We need a holder for the strip brushes that close two cable openings in a steel rack panel. Each opening is 164 mm wide and 58 high, with one brush above and one below, tips meeting at mid-height. Measure heights from there.

The brush is bought: a crimped back 3 mm thick, 4 high and 172 long, with bristles in a band 1.8 mm thick that stand 29.4 mm out of it. The holder sits on the panel's rear face, which has two tapped M3 holes for it at height 40, 44.45 mm each side of the opening's middle. Other screw heads start at height 49. There is 10 mm of room behind the panel.

Cords are pulled through by hand and drag on the opening's edge, which is sheared and sharp at the rear. The brush must not slide out or tip. Indoor air; 80,000 holders a year.

The section is the same along the whole 172 mm, so I extrude it in aluminium 6063-T6 and saw it to length. It is h-shaped with 1 mm walls: a flat leg on the panel, and a channel that grips the brush's back.

For the tips to meet, the back's face must lie at height 29.5. The channel's lips are 1 mm thick, so the nose comes to 28.5, which is 0.5 mm inside the opening. Rounded at R1, it keeps cords off the sheared long edge. It does not set their bend radius. Nor does it cover the opening's two short edges, 58 mm high, or its corners: the holder leaves these sharp at the rear, and a cord pulled sideways drags on them. I therefore ask the panel's designer to deburr each opening's rear edge and round it to at least R0.5 all round; no cords may go through before that is done. The holder suits this as it is: its own R1 keeps it off the panel's face up to height 29.5, just where a round of R0.5 on the long edge ends.

The lips leave a 2 mm mouth for the 1.8 mm band of bristles. The channel is extruded 0.4 mm wider and deeper than the back, so the brush slides in from the end, and is then crimped shut.

The leg reaches height 44.5, below the other screw heads. Two 3.4 mm holes take the M3 screws. The section is 5 mm deep.

The part in CadQuery (millimetres):

```python
"""Brush holder, drawn as crimped; it is extruded with gap = 0.4.

z = 0 is the nose, at height 28.5 above the opening's middle; y = 0 is the panel's rear face.
"""

import cadquery as cq

UNIT = 44.45
PITCH = UNIT
BRUSH_L = 172
SPINE = (3, 4)  # crimped back of the strip brush
HOLDER_T = 1
HOLDER_H = 16
HOLDER_LIP = 0.5
HOLDER_R = 1
FIX_HOLE = 3.4
FIX_SPAN = 2 * PITCH
FIX_RISE = 11.5


def holder_section(gap=0):
    """The h-shaped section: a leg on the panel and a lipped channel with a round nose, gap wider and deeper than the brush."""
    a, b = HOLDER_T, HOLDER_T + SPINE[0] + gap
    c, lip, floor = b + HOLDER_T, HOLDER_T - gap, HOLDER_T + SPINE[1]
    points = [(0, -gap), (a + HOLDER_LIP, -gap), (a + HOLDER_LIP, lip), (a, lip), (a, floor), (b, floor), (b, lip), (b - HOLDER_LIP, lip),
              (b - HOLDER_LIP, -gap), (c, -gap), (c, floor + a), (a, floor + a), (a, HOLDER_H), (0, HOLDER_H), (0, -gap)]
    return cq.Sketch().polygon(points).vertices("<Y and (<X or >X)").fillet(HOLDER_R).reset()


gap = 0

holder = (
    cq.Workplane("YZ")
    .placeSketch(holder_section(gap))
    .extrude(BRUSH_L / 2, both=True)
    .copyWorkplane(cq.Workplane("XZ", origin=(0, 0, FIX_RISE)))
    .rarray(FIX_SPAN, 1, 2, 1)
    .hole(FIX_HOLE)
)

result = holder
```
